Latch body for a drone's drop hook, 240 a year. Origin: where the pin's axis meets the load's line; x toward the pin's tail, z up.

- It sits on a web at y = −9, held by M3 screws through the web at x = 14 and 30, z = 0.
- The pin, 3.92 mm, has its tip at x = −9.5 when locked and draws back 12 mm. A 7 mm clip on it stops at x = 8. Behind the clip a spring, 6.5 mm across, takes 29.9 mm when locked.
- The load hangs on a wire eye, 10.5 mm outside, of 2.5 mm wire, lying across the pin. Crews push it up from below by feel. It swings 35° each way.
- An M4 proximity switch, range 1.5 mm, enters at x = 0, its face at y = −5.8.
- A servo lies above z = 7.

Load 2.5 kg, doubled in gusts: 50 N. Outdoors.

The pin must slide freely while it bears the load, so its bores have to be in line. I mill the body from 6061-T6 bar and ream all three 4 mm bores in one pass.

The pin is carried on both sides of a pocket for the eye, so 50 N loads it in double shear and does not cock it. The pocket is 4.5 mm wide; the drawn pin's tip clears it by 0.25 mm. At 11.2 mm long it leaves the eye 0.7 mm of play, but it does not guard the switch: the 4.2 mm switch hole takes away the pocket's end at y = −5.6, and the round eye, up against the roof, can dip 0.34 mm into the hole, to y = −5.94. That is 0.14 mm past a face at y = −5.8, so an eye pushed up by feel could strike it. Before the latch is built, the switch must therefore be set back 0.4 mm, its face at y = −6.2, which I ask of the hook's designer; the hole runs through at full width and takes it there. The eye then stays 0.26 to 1.3 mm from it, within the 1.5 mm range. A wire is a small target, so that reach is still to be tried. Its roof at z = 5 stops the eye in line with the pin.

Below, a funnel with a 15 x 17 mm mouth leads the eye in. It opens 41° to each side, more than the swing.

Behind the pocket, a 30.5 mm window holds clip and spring, and its far wall guides the pin's tail. The 5 mm back takes the M3 threads. The top, at z = 6.5, clears the servo.

CAD program (build123d, mm):

```python
"""Mirrored fork."""

import math
from build123d import *

LEAD_IN = 0.8
WEB_Y = -9
FORK_X, FORK_Z, FORK_FRONT, FORK_HEAD, FORK_LEAD_IN = (-40.5, 11), (-5.5, 6.5), 4, 9, 0.4
POCKET_W, POCKET_L, POCKET_ROOF = 4.5, 11.2, 5  # its roof and ends hold the bail's eye in line with the pin, and in reach of the load switch
FUNNEL_D, FUNNEL_RUN, FUNNEL_ANGLE = 15, 2, 82  # the bail swings 35 degrees each way
WINDOW_X, WINDOW_FLOOR = (-38.5, -8), -4
FORK_SCREWS = (-30, -14)
PIN_BORE = 4
SENSOR_HOLE = 4.2  # the switch's face must be set back to y = -6.2 in it, as the eye can dip in to y = -5.94
UP = (Align.CENTER, Align.CENTER, Align.MIN)
X = Vector(1, 0, 0)
Y = Vector(0, 1, 0)


def facing(at, way):
    return Location(Plane(at, z_dir=way))


def rod(at, way, d, length, mode=Mode.ADD):
    with Locations(facing(at, way)):
        Cylinder(d / 2, length, align=UP, mode=mode)


def hole(at, way, d, depth):
    rod(at, way, d, depth, Mode.SUBTRACT)


def lead_in(at, way, d, size=LEAD_IN):
    with Locations(facing(at, way)):
        Cone(d / 2 + size, d / 2, size, align=UP, mode=Mode.SUBTRACT)


def slab(xs, ys, zs, mode=Mode.ADD):
    with Locations([tuple(sum(pair) / 2 for pair in (xs, ys, zs))]):
        Box(*(abs(b - a) for a, b in (xs, ys, zs)), mode=mode)


def both(half):
    return -half, half


FUNNEL_H = FUNNEL_D / 2 / math.tan(math.radians(FUNNEL_ANGLE / 2))


def make_latch_fork():
    """A funnel leads the bail's eye up into a pocket, on both sides of which the pin is carried."""
    low = FORK_Z[0]
    with BuildPart() as part:
        slab(FORK_X, (WEB_Y, FORK_FRONT), FORK_Z)
        slab((WINDOW_X[1], FORK_X[1]), (WEB_Y, FORK_HEAD), FORK_Z)
        slab(WINDOW_X, (WINDOW_FLOOR, FORK_FRONT), FORK_Z, Mode.SUBTRACT)
        with BuildSketch(Plane.XY.offset(low)):
            SlotOverall(POCKET_L, POCKET_W, rotation=90)
        extrude(amount=POCKET_ROOF - low, mode=Mode.SUBTRACT)
        with Locations(*[(0, y, low) for y in both(FUNNEL_RUN / 2)]):
            Cone(FUNNEL_D / 2, 0, FUNNEL_H, align=UP, mode=Mode.SUBTRACT)
        with BuildSketch(Plane.XZ):
            Polygon((-FUNNEL_D / 2, low), (FUNNEL_D / 2, low), (0, low + FUNNEL_H), align=None)
        extrude(amount=FUNNEL_RUN / 2, both=True, mode=Mode.SUBTRACT)
        hole((FORK_X[0], 0, 0), X, PIN_BORE, FORK_X[1] - FORK_X[0])
        lead_in((FORK_X[0], 0, 0), X, PIN_BORE, FORK_LEAD_IN)
        hole((0, WEB_Y, 0), Y, SENSOR_HOLE, -WEB_Y)
        for x in FORK_SCREWS:
            hole((x, WEB_Y, 0), Y, 3, WINDOW_FLOOR - WEB_Y)
    return part.part


with BuildPart() as part:
    add(mirror(make_latch_fork(), Plane.YZ, mode=Mode.PRIVATE))

result = part.part
```
